A 95 g block camera has to be fixed inside the sealed barrel of an inspection head. Take the lens axis at the barrel's mounting face as the datum. The camera drops into a pocket 44 wide and 48 high, and its front face comes level with the mounting face. Its lens tube, 30 across, points forward. It has two M2.5 threads in its front, at (-14, 17) and (14, -17).

The barrel has four M2.5 threads at ±10 across and ±30 up. A circuit board lies 8.4 mm ahead of the mounting face, and screw heads must stay clear of it. Allow for 50 g knocks. The camera must come out from the front for repair. 200 a year.

The camera must bridge a pocket and come out forwards, so a flat plate across its front does the job: screw the camera to it on the bench, then the plate to the barrel. It is laser cut from 5052-H32 sheet, 2.28 thick, 36 x 70 with 4 mm corners, and needs no bend.

A 31 mm hole clears the lens tube by 0.5 all round. That leaves 2.5 mm on either side, the weakest section. A 50 g knock along the lens axis is 0.095 x 50 x 9.81 = 47 N. Half of it acts 13 mm from the barrel's screws, 306 N mm, which puts about 70 MPa in the two strips, well below this sheet's yield. A sideways knock acts behind the plate and twists it; that has to be tested.

All six holes are 2.9 for M2.5, so one screw size serves. With their heads the stack is 4.8 high, which leaves over 3 mm to the board.

CAD program (OpenSCAD, mm):

```openscad
// Camera plate.

$fn = 96;

eps = 0.01;
clearance = 2.9; // M2.5
motor_plate_t = 2.28;
camera_plate_screws = [for (s = [1, -1], t = [1, -1]) [s * 10, t * 30]];
camera_screws = [[-14, 17], [14, -17]];

plate = [36, 70];
corner_r = 4;
lens_d = 31;

module frame(size, r) {
    offset(r) square([size.x - 2 * r, size.y - 2 * r], center = true);
}

// Holes through the plate
module drill(points, d) {
    for (p = points)
        translate([p.x, p.y, -eps])
            cylinder(d = d, h = motor_plate_t + 2 * eps);
}

difference() {
    linear_extrude(motor_plate_t) frame(plate, corner_r);
    drill([[0, 0]], lens_d);
    drill(concat(camera_plate_screws, camera_screws), clearance);
}
```
